We need the top of a small transport robot: the surface that customers load, and to which they bolt their fixtures. It carries 50 kg, often in a 400 × 300 mm tote pushed on from the side, so nothing may stand up from it.

It rests on eight posts, 14 mm across flats, with M4 threads in their tops. From the middle of the robot, x across and y along, they stand at (±150, ±156) and (±96, ±232). A ring of light runs under the edge, 602 × 452 mm outside, with ends of R301 about the middle and corners of R91. Its top lies 1.5 mm below the post tops, and the deck must not press on it. Indoor use, scratches and wet cloths. 50 a year.

Stiffness decides the thickness. With 500 N in the middle of a strip 300 mm wide that spans the 312 mm between posts, 5 mm of aluminium sags just under 1.5 mm at 31 MPa. A 3 mm plate would sag nearly 7 mm, and the light ring is only 1.5 mm away. With the tote in place the real plate does better, since the tote spreads its load and the edges move less than the middle.

While the tote is pushed on, the plate does worse. Its sides stand 75 mm outside the posts, and as the tote's middle crosses one, all 500 N can rest on that edge. A 5 mm strip 312 mm wide, on posts 300 mm apart, then dips 1.6 mm at its overhanging end. The sag between the two posts on that side, reckoned on a strip 150 mm wide under 625 N, adds about 2.3 mm. So a 5 mm deck would dip nearly 4 mm and press on the light ring. The plate is therefore 8 mm thick. The dip falls with the cube of the thickness, to just under 1 mm, and the deck stays about 0.5 mm clear of the ring.

It is one flat 6061 plate, 8 mm thick and about 5.2 kg, laser-cut and painted. The outline follows the light ring 1 mm inside it: 600 × 450 mm, ends R300, corners R90. The eight holes are countersunk for M4, so the heads lie flush and a tote slides over them. The same eight threads can hold a fixture with longer screws.

The part in CadQuery (millimetres):

```python
"""Deck."""

import cadquery as cq

QUADRANTS = [(1, -1), (-1, -1), (1, 1), (-1, 1)]
CLEARANCE = {2.5: 2.7, 3: 3.4, 4: 4.5, 5: 5.5, 6: 6.6}
SINK = 2.24  # ISO 10642 head, in thread diameters
DECK_T = 8  # keeps a loaded edge off the light ring
HALF_WIDTH, END_R, CORNER_R = 225, 300, 90
DECK_HOLES = [(150, 156), (96, 232)]  # one pair, repeated at each corner
POSTS = [(sx * x, sy * y) for sx, sy in QUADRANTS for x, y in DECK_HOLES]


def plan():
    """The deck's outline, DECK_T thick: two straight sides, and ends that are arcs about the middle."""
    sides = cq.Workplane("XY").rect(2 * HALF_WIDTH, 3 * END_R).extrude(DECK_T)
    return (
        cq.Workplane("XY")
        .circle(END_R)
        .extrude(DECK_T)
        .intersect(sides)
        .edges("|Z")
        .fillet(CORNER_R)
    )


deck = (
    plan()
    .faces(">Z")
    .workplane(origin=(0, 0, DECK_T))
    .pushPoints(POSTS)
    .cskHole(CLEARANCE[4], SINK * 4, 90)
)

result = deck
```
